The worm of a pocket corkscrew screws into the cork and pulls it, then folds flat under the handle.
- Corks: 24 mm across, 38 to 49 mm long, in an 18.5 mm bore
- Pivot: 2.9 mm pin between plates 2.05 mm apart; washers of 6 mm can fill spare width
- A spring bar bears 3.14 mm from the pivot, and must hold the worm alike open and folded, about 90 degrees apart, with a snap between
- Open, the handle's edge lies 4.8 mm below the pivot
- Folded, the worm lies along the handle, whose edge climbs from 4.8 mm below the pivot, about 12 mm out, to 2.7 mm above it, about 24 mm out; what it covers must fit between the plates
- Folded, the point must end within 70 mm of the pivot
- Proof pull 700 N; turning torque 1.5 Nm; 25 N sideways at the tip, over a life of 20,000 bottles
- Dishwasher; 200,000 a year

I make it from one 420 stainless wire, flattened, pierced and coiled soft, then hardened, ground at the point and polished.

The flat shank decides the wire. Our press leaves 0.4 of the diameter, so 3.2 mm wire gives 6.3 x 1.28. With 25 N at the tip, 63.5 mm from the washers' edge, that sees 930 MPa against a yield of about 1,350; 2.8 mm wire would bend. Fatigue at the full side load is still to be tested.

The tang is square about the pivot, 3.14 mm to its end and to each side, so the spring finds the same seat open and folded. Its corners, chamfered by 1 mm, lift the spring about 0.7 mm between the two.

Two bends lead the wire into a helix 9.2 mm across with a pitch of 9.3. It has 3.2 full turns and a half turn that tapers to a needle on the same track. Its 34 mm stay inside a 38 mm cork, and the point lies 67 mm from the pivot.

The model, in CadQuery:

```python
"""Worm."""

from math import cos, pi, radians, sin, tan
import cadquery as cq

PIVOT_HOLE = 3
WIRE, HELIX_R, PITCH, TURNS = 3.2, 3, 9.3, 3.2  # a stout wire, for the sake of the shank
SHANK_W, SHANK_T, SHANK_L = 1.96 * WIRE, 0.4 * WIRE, 24.3  # pressed from the wire, so wider, thinner and centred on it
NECK_L, NECK_R, NECK_BEND, HELIX_START = 1.2 * WIRE, 3.2, 45, -114
POINT_TURNS, TIP_D, OGIVE = 0.5, 0.3, 1.2  # after the full turns the wire tapers to a needle that follows the helix
TANG_L, TANG_CHAMFER = SHANK_W / 2, 1  # a square tang meets the spring alike open and folded


def worm_neck():
    """The two bends that lead the wire from the shank into the helix, and the plane on which the helix starts."""
    start = cq.Vector(0, TANG_L - SHANK_L - NECK_L, 0)
    jog = cq.Edge.makeThreePointArc(*[start + cq.Vector(cos(a) - 1, -sin(a), 0) * NECK_R for a in (0, radians(NECK_BEND / 2), radians(NECK_BEND))])
    end, tangent = jog.positionAt(1), jog.tangentAt(1)
    angle = radians(HELIX_START)
    outward = cq.Vector(cos(angle), 0, sin(angle))
    heading = cq.Vector(-sin(angle), 0, cos(angle))
    entry = end + (tangent + heading) * (NECK_R * tan(heading.getAngle(tangent) / 2))
    return jog, cq.Edge.makeTangentArc(end, tangent, entry), cq.Plane(entry - outward * HELIX_R, outward, cq.Vector(0, -1, 0))


def helix_at(turns):
    """The place on the helix's axis after so many turns, with x towards the wire."""
    return cq.Location(worm_neck()[-1]) * cq.Location((0, 0, turns * PITCH), (0, 0, 1), 360 * turns)


def worm_point(steps=6):
    """Sections along the point: each one's plane, with x away from the helix's axis, and its diameter."""
    across = cq.Location(cq.Plane(cq.Vector(HELIX_R, 0, 0), cq.Vector(1, 0, 0), cq.Vector(0, 2 * pi * HELIX_R, PITCH)))
    for t in (n / steps for n in range(steps + 1)):
        yield cq.Plane(helix_at(TURNS + t * POINT_TURNS) * across), WIRE - (WIRE - TIP_D) * t ** OGIVE


jog, lead, _ = worm_neck()
coils = cq.Wire.makeHelix(PITCH, 0.98 * TURNS * PITCH, HELIX_R).moved(helix_at(0.02 * TURNS))
blend = cq.Edge.makeSpline(
    [lead.positionAt(0), lead.positionAt(0.4), lead.positionAt(0.7), coils.positionAt(0)],
    tangents=[lead.tangentAt(0), coils.tangentAt(0)],
)

shank = (
    cq.Workplane("XY", origin=(0, TANG_L - SHANK_L, 0))
    .box(SHANK_W, SHANK_L, SHANK_T, centered=(True, False, True))
    .edges("|Z and >Y")
    .chamfer(TANG_CHAMFER)
    .faces(">Z")
    .workplane(origin=(0, 0, 0))
    .hole(PIVOT_HOLE)
)
neck = (
    cq.Workplane("XZ", origin=(0, TANG_L - SHANK_L, 0))
    .rect(SHANK_W, SHANK_T)
    .workplane(offset=NECK_L)
    .circle(WIRE / 2)
    .loft()
)
worm = shank.union(neck)
for path in (jog, blend, coils):
    section = cq.Workplane(cq.Plane(origin=path.positionAt(0), normal=path.tangentAt(0))).circle(WIRE / 2)
    worm = worm.union(section.sweep(path, isFrenet=path is coils))
point = cq.Solid.makeLoft([cq.Workplane(plane).circle(d / 2).val() for plane, d in worm_point()])

result = worm.union(cq.Workplane(obj=point))
```
